In a hydraulic vane actuator, each vane carries a PTFE sealing frame in a groove that runs all round its edge. Something springy must lie under that frame and push it outward.

- The groove is 3.6 mm wide. Its floor is a rectangle of 56 × 124 mm with sharp corners.
- The frame's inner edge is a rectangle of 59 × 127 mm with 1.6 mm corner radii, concentric with the floor.
- The frame's inner edge may be 0.1 mm out of place. It must still be pressed outward everywhere, and as it wears.
- The piece must have room to deform without filling the groove.
- It lies in mineral oil at up to 230 bar, with pressure from either side. It travels with the vane and does not slide.
- It goes in by hand over the vane's edge.
- 20 are needed a year.

The gap between groove floor and frame is 1.5 mm all round. I fill it with a closed rubber frame 1.75 mm wide, so it is squeezed by 0.25 mm, or 14%. An error of 0.1 mm in the PTFE then still leaves 0.15 mm of squeeze.

Rubber hardly changes volume, so it needs somewhere to go. At 3 mm thick its section would be 1.75 × 3 = 5.25 mm², and the space is 1.5 × 3.6 = 5.4 mm². That would be 97% full, before the NBR swells in oil. Where the PTFE lies 0.1 mm too far in, the space is only 1.4 × 3.6 = 5.04 mm², less than the rubber. So the core is only 2 mm thick (`CORE_T`): 1.75 × 2 = 3.5 mm² fills 65% of the space, and 69% where the PTFE lies too far in. The rest is room to deform and to swell.

The inside is 56 × 124 mm with sharp corners and sits on the groove floor without stretch. The outer corners have the frame's 1.6 mm radius.

NBR suits mineral oil, and 70 Shore A is firm enough to push the PTFE. Twenty a year do not justify a mould, and a flat shape can be cut by laser from 2 mm sheet.

The part in FreeCAD (millimetres):

```python
"""Base vane seal core."""

import FreeCAD as App
import Part
from FreeCAD import Vector

BASE_UNIT = dict(shaft=90, bore=150, chamber=130, seat=32)
SEAL_DEPTH = 3
SEAL_RIM = 1.5
CORE_T = 2  # leaves the rubber room in the groove
CORE_SQUEEZE = 0.25


def seal_line(unit, root, inset):
    """A vane or an abutment seen from its side, from its root to the bore, less inset all round."""
    half = unit["chamber"] / 2 - inset
    u0, u1 = root + inset, unit["bore"] / 2 - inset
    y = -CORE_T / 2
    corners = [Vector(u0, y, -half), Vector(u1, y, -half), Vector(u1, y, half), Vector(u0, y, half)]
    return Part.Face(Part.makePolygon(corners + corners[:1]))


unit = BASE_UNIT
seat = BASE_UNIT["seat"]

root = unit["shaft"] / 2 - seat
thickness = Vector(0, CORE_T, 0)
rubber = seal_line(unit, root, SEAL_RIM - CORE_SQUEEZE).extrude(thickness)
rubber = rubber.makeFillet(1.6, [e for e in rubber.Edges if e.BoundBox.YLength > CORE_T / 2])
rubber = rubber.cut(seal_line(unit, root, SEAL_DEPTH).extrude(thickness))

result = rubber
Part.show(result)
```
